A robot's wrist bends about y and swings the hand about x; this part is the cross between the two, and both axes meet at the datum. Along y a 3 mm steel pin runs through it into small bearings in two rails, whose inner faces are 30 mm apart; the forearm ends 24 mm above the axis. Along x the hand's flange starts at x = 9.25 and has an 11 mm long hub on two 6 x 13 x 5 bearings, which need holding endways. The bend goes from -65 to 10 degrees, counted about -y, so that a negative bend turns the flange's side down, and the swing 25 each way, and both should stop 2 degrees later: the rail on the -y side has a slot for a 2 mm pin 6.5 mm from the y axis, centred below it, and the flange one 10.5 mm from the x axis, centred toward +y. Peak torque is 0.65 N m on each axis. We make five a year.

The torque is small, so what matters is that two short axles cross squarely. One piece milled from 6061 does that better than pins joined at right angles.

The body is a barrel of 18 mm radius round the bend axis, which keeps 6 mm from the forearm at every angle. It is 29 mm long, and a 4.6 mm pad at each end adds 0.5 mm, so that only the bearings' inner rings touch. The pin is pressed through a 2.98 mm hole.

One side is cut flat at x = 8.25. From it a 6 mm stub carries the flange's two bearings, against an 8 mm step. An M3 thread in the stub's end takes a screw and washer that shut them in. The hollow stub still has a section modulus of 19 mm3: 650 / 19 = 34 MPa.

Both stop pins have holes in the body. The one for the bend is turned 27.5 degrees from straight down, because the range is not even about zero.

CAD program (CadQuery, mm):

```python
"""Wrist cross."""

import math
import cadquery as cq

WRIST_PITCH = -65, 10  # low, high
STOP_PIN = 2
STOP_PIN_DEPTH = 3
SLIP = 0.04  # a pilot is so much under its bore
BOND = 0.03  # room for retaining compound round the miniature bearings and the stop pins
DOWEL_FIT = 0.02  # the reamer for a pressed m6 dowel is so much under its size
LEAD_IN = 0.3
THREAD, THREAD_PITCH = 3, 0.5
SCREW_L = 6
BEARINGS = {"686": (6, 13, 5)}  # bore, outside, width
TENDON_D = 0.7
RAIL_IN = 15
CROSS_BARREL_R = 18
FLANGE_HUB_L = 11
FLANGE_WASHER = 3.2, 7, 0.5  # ISO 7089; it shuts in the inner rings of the flange's two bearings
WRIST_STEPS = (9.5, 10.5)
WRIST_EDGE = TENDON_D / 2 - 0.1
FLANGE_FACE = WRIST_STEPS[0] - WRIST_EDGE
PITCH_STOP_R = 6.5
YAW_STOP_R = 10.5


def polar(r, angle):
    return r * math.cos(math.radians(angle)), r * math.sin(math.radians(angle))


def bore(part, on, at, d, depth=None):
    """A bore under a place, with a lead-in at its mouth."""
    return part.copyWorkplane(on).pushPoints([at]).cskHole(d, d + 2 * LEAD_IN, 90, depth)


def tapped_hole():
    """The flange screw's blind hole, with room for the tap's lead."""
    mouth = FLANGE_FACE + FLANGE_HUB_L
    thread_end = mouth + FLANGE_WASHER[2] - SCREW_L - 1.6 * THREAD_PITCH
    floor = thread_end - 1.6 * THREAD_PITCH
    r, core_r = THREAD / 2, (THREAD - THREAD_PITCH) / 2
    tip = floor - core_r * math.tan(math.radians(20))
    return (
        cq.Workplane("XY")
        .polyline([(mouth, 0), (mouth, r), (thread_end, r), (thread_end, core_r), (floor, core_r), (tip, 0)])
        .close()
        .revolve(360, (0, 0, 0), (1, 0, 0))
    )


def make_wrist_cross():
    face, stub = FLANGE_FACE, BEARINGS["686"][0]
    flat = face - 1
    half = math.sqrt(CROSS_BARREL_R**2 - flat**2)

    # barrel with one flat, and the raised rings at its ends
    part = (
        cq.Workplane("XZ")
        .moveTo(flat, half)
        .threePointArc((-CROSS_BARREL_R, 0), (flat, -half))
        .close()
        .extrude(RAIL_IN - 0.5, both=True)
    )
    part = part.union(cq.Workplane("XZ").circle(4.6 / 2).extrude(RAIL_IN, both=True))

    # flange stub and its shoulder
    part = part.union(cq.Workplane("YZ", origin=(flat, 0, 0)).circle((stub + 2) / 2).extrude(1))
    part = part.union(cq.Workplane("YZ", origin=(face, 0, 0)).circle((stub - SLIP) / 2).extrude(FLANGE_HUB_L))

    part = bore(part, cq.Workplane("ZX", origin=(0, RAIL_IN, 0)), (0, 0), 3 - DOWEL_FIT)
    part = part.cut(tapped_hole())

    # stop pins
    pitch_stop = polar(PITCH_STOP_R, 270 - sum(WRIST_PITCH) / 2)
    part = bore(part, cq.Workplane("XZ", origin=(0, 0.5 - RAIL_IN, 0)), pitch_stop, STOP_PIN + BOND, STOP_PIN_DEPTH + 0.5)
    part = bore(part, cq.Workplane("YZ", origin=(flat, 0, 0)), (YAW_STOP_R, 0), STOP_PIN + BOND, STOP_PIN_DEPTH + 0.5)
    return part


result = make_wrist_cross()
```
